This part closes the top of a foam-filled freezer door and holds its upper hinge bearing, the lock's strike and a switch magnet.

Coordinates: across from the handle edge, depth from the front face, in mm.

- Door walls, inner faces: 0.6 and 687.4 across, 0.6 deep, front corners bevelled 7. The skin's bends are 4 inside, and its hinge wall turns in at the rear, 65.4 deep. A rear frame lies at 64 deep, its top edge 3 below the door's top. A grip recess pushes in through (0, 20), (26, 20), (26, 46), (4, 50), (4, 64).
- Bearing bush, 14 outside, at (666, 28). The hinge pin in it reaches 14 below the door's top. Side load 140 N: a 100 N shove plus an estimated 40 N from the hanging door.
- Lock bolt, 8 in diameter with a 3 mm tip, at (58, 30). It drops 7 below the door's top; its last 4 are tapered. It must enter with the door 5 off in depth.
- Magnet, 10 x 3, at (347, 30), flush on top.
- One part for left and right doors.
- 3,000 a year, no press tools.

Three things meet in this plate, and 3 mm of steel suits them all. The magnet lies flush in a 10.3 mm hole. The lock bolt's full 8 mm diameter reaches 7 - 4 = 3 mm down, so it bears on the whole thickness and not on its taper. The bush presses on its 14 mm hole with 140 / (14 x 3) = 3.3 MPa.

The plate is DC01 steel, laser-cut flat and powder coated. The outline follows the inside of the skin and steps round the grip, so it locates itself in the door. It closes the top for foaming only with help: its edge stops some 0.1 to 0.2 mm short of the skin, the grip and the frame's top edge, without a lap, so that joint is taped all round, and the bush's hole and the strike are plugged to 18 mm below the door's top, so that the hinge pin and the bolt keep their room.

The plate is cut to leave room for its powder. The walls are 686.8 mm apart, and on a plate of that width some 0.08 mm on each of the four faces would make 0.3 mm too much. So the outline is cut 0.3 mm smaller all round, 686.2 mm wide, which leaves 686.8 - 686.2 - 4 x 0.08 = 0.28 mm for errors in cutting and bending. The same coat would leave a 14 mm hole 0.16 mm tight for the bush, so the hole is cut at 13.7 mm and reamed to 14 H7 after coating.

The strike is a slot. Cut at 18 x 13 mm, it would be narrowed to 12.84 mm by the coat, so in depth the 3 mm tip would enter with the door only (12.84 - 3) / 2 = 4.92 mm off, short of the 5 needed. The slot is therefore cut at 18.2 x 13.2 mm, which the coat brings to 18.04 x 13.04 mm. The tip then enters with the door up to (13.04 - 3) / 2 = 5.02 mm off, and the taper draws the door in. Across the door the full bolt has 5 mm of play each way.

Every cut goes straight through, so the plate can be turned over for the other door.

CAD program (build123d, mm):

```python
"""Top cap, as the laser cuts it, before its powder coat. The handle edge lies at X = 22, so X is the brief's across plus 22. Y is depth from the front face; Z = 0 is the middle of the thickness."""

from build123d import *

DOOR_SKIN = 0.6
EDGE_R = 4
BAY = 367
DOOR_IN = 22
DOOR_OUT = 710
DOOR_T = 66
BEVEL = 7
LIP, GRIP_DEEP, GRIP_WIDE, CAP_T, PROFILE_T = 20, 24, 22, 3, 2
FRAME_W = 670
PIN_X = 688
PIN_Y = 28
LOCK_X = 80
LOCK_Y = 30
REED_X = 369
COAT_ROOM = 0.3  # all round the outline, for the powder on plate and skin
SUB = Mode.SUBTRACT
ALONG = {"X": (0, 90, 0), "Y": (-90, 0, 0), "Z": (0, 0, 0)}


def about(middle, size):
    return middle - size / 2, middle + size / 2


def holes(d, places, axis="Z", length=20):
    with Locations(*places):
        Cylinder(d / 2, length, rotation=ALONG[axis], mode=SUB)


def prism(sketch, plane, span, mode=Mode.ADD):
    start, end = sorted(v * sum(plane.z_dir) for v in span)
    extrude(plane.offset(start) * sketch, end - start, dir=plane.z_dir, mode=mode)


GRIP_FACE = [(DOOR_IN, LIP + 2), (DOOR_IN + GRIP_DEEP, LIP + 2), (DOOR_IN + GRIP_DEEP, LIP + 2 + GRIP_WIDE), (DOOR_IN + 2, LIP + 6 + GRIP_WIDE), (DOOR_IN + 2, DOOR_T), (BAY - FRAME_W / 2, DOOR_T)]
GRIP_BACK = [(x + i * PROFILE_T, y + j * PROFILE_T) for (x, y), (i, j) in zip(GRIP_FACE, [(0, -1), (1, -1), (1, 1), (1, 1), (1, -1), (0, -1)])]


def door_plan(back):
    """The room inside skin and grip, less the powder's."""
    t = DOOR_SKIN
    a, b, e = DOOR_IN + t, DOOR_OUT - t, BEVEL - 0.2
    with BuildSketch(mode=Mode.PRIVATE) as plan:
        Polygon((a, LIP), (a, t + e), (a + e, t), (b - e, t), (b, t + e), (b, back), (GRIP_BACK[4][0], back), *GRIP_BACK[3:0:-1], align=None)
        offset(amount=-COAT_ROOM, kind=Kind.INTERSECTION)
        fillet([v for v in plan.vertices() if v.Y < LIP / 2 or v.X > BAY], EDGE_R)
    return plan.sketch


with BuildPart() as part:
    prism(door_plan(DOOR_T - PROFILE_T), Plane.XY, about(0, CAP_T))
    holes(13.7, [(PIN_X, PIN_Y)])  # reamed to 14 H7 for the bush, after coating
    holes(10.3, [(REED_X, LOCK_Y)])  # the magnet's seat
    with BuildSketch(Plane((LOCK_X, LOCK_Y, 0))):  # the bolt's strike
        SlotOverall(18.2, 13.2)
    extrude(amount=CAP_T, both=True, mode=SUB)

result = part.part
```
